The elbow of a heavy robot arm turns on two short pivots, one from each side, and this is that pivot. Take the outer face of the tapered roller bearing's inner ring, 70 mm bore and 25 mm wide, as datum: a seal for an 80 mm shaft lies 1 to 11 mm outboard, and the arm's 80 mm bore runs from 14 to 100 mm, ending in a flat face with six M8 threads on a 125 mm circle. The pivot must set the bearing's preload through a shim of about 1 mm on that face, bring grease to the bearing from outside, and stand 118 kN across and 42 kN outward along its axis at peak; 1,600 a year go into dusty plants.

Preload has to be adjustable from outside, so pin and cap are one piece. A step between the 70 mm journal and the 80 mm body presses on the inner ring, and the shim under the cap decides how hard.

The 80 mm body fills the arm's bore and also serves as the seal's running surface. The load acts at the middle of the bearing, 26.5 mm from the mouth of the bore, so 118 kN bends the body there to about 62 MPa. That is modest for 42CrMo4.

The outward 42 kN goes through a 164 mm cap, 14 mm thick, into six M8 screws at 7 kN each. Their heads are sunk 8 mm.

Two 8 mm drillings, one from each end, meet on the axis and carry grease from a nipple sunk in the cap to the space behind the bearing. The pin is turned, drilled in a jig and blackened.

The model, in CadQuery:

```python
"""Elbow pin. z = 0 is the cap's underside, on its shim, and z points outboard; the brief's datum, the inner ring's outer face, is at z = -101."""

import cadquery as cq

LEAD_IN = 0.6
SLIP = 0.02
SHIM = 1
CLEAR = {4: 4.5, 5: 5.5, 6: 6.6, 8: 9, 10: 11, 12: 13.5, 16: 17.5}  # ISO 273
TAP_RUN_OUT = 2.5  # pitches of drilled hole under a thread
PLUG_THREAD = 10
PLUG_PITCH = 1
PLUG_LENGTH = 8
NIPPLE_WELL = (22, 10)

ELBOW_PIN_D = 80
ELBOW_CAP_D = 164
ELBOW_STEP = -100 - SHIM

cap = cq.Workplane("XY").circle(ELBOW_CAP_D / 2).extrude(14).edges("%CIRCLE").chamfer(LEAD_IN)
journal = cq.Workplane("XY").circle((ELBOW_PIN_D - 0.03) / 2).extrude(ELBOW_STEP).faces("<Z").edges().chamfer(LEAD_IN)
tip = (
    cq.Workplane("XY", origin=(0, 0, ELBOW_STEP))
    .circle((70 - SLIP) / 2)
    .extrude(-125 - ELBOW_STEP)
    .faces("<Z").edges().chamfer(LEAD_IN)
)
pin = cap.union(journal).union(tip)

# the cap's screws
pin = (
    pin.faces(">Z").workplane(origin=(0, 0, 14))
    .polarArray(125 / 2, 0, 360, 6)
    .cboreHole(CLEAR[8], 15, 8)
)

# a port, and the drilling that leads on from it
thread_depth = PLUG_LENGTH + 3 + NIPPLE_WELL[1]
result = (
    pin.faces(">Z").workplane(origin=(0, 0, 14))
    .cboreHole(PLUG_THREAD, *NIPPLE_WELL, depth=thread_depth)
    .faces(">Z").workplane(origin=(0, 0, 14))
    .hole(PLUG_THREAD - PLUG_PITCH, thread_depth + TAP_RUN_OUT * PLUG_PITCH)
    .faces(">Z").workplane(origin=(0, 0, 14))
    .hole(8)
)
```
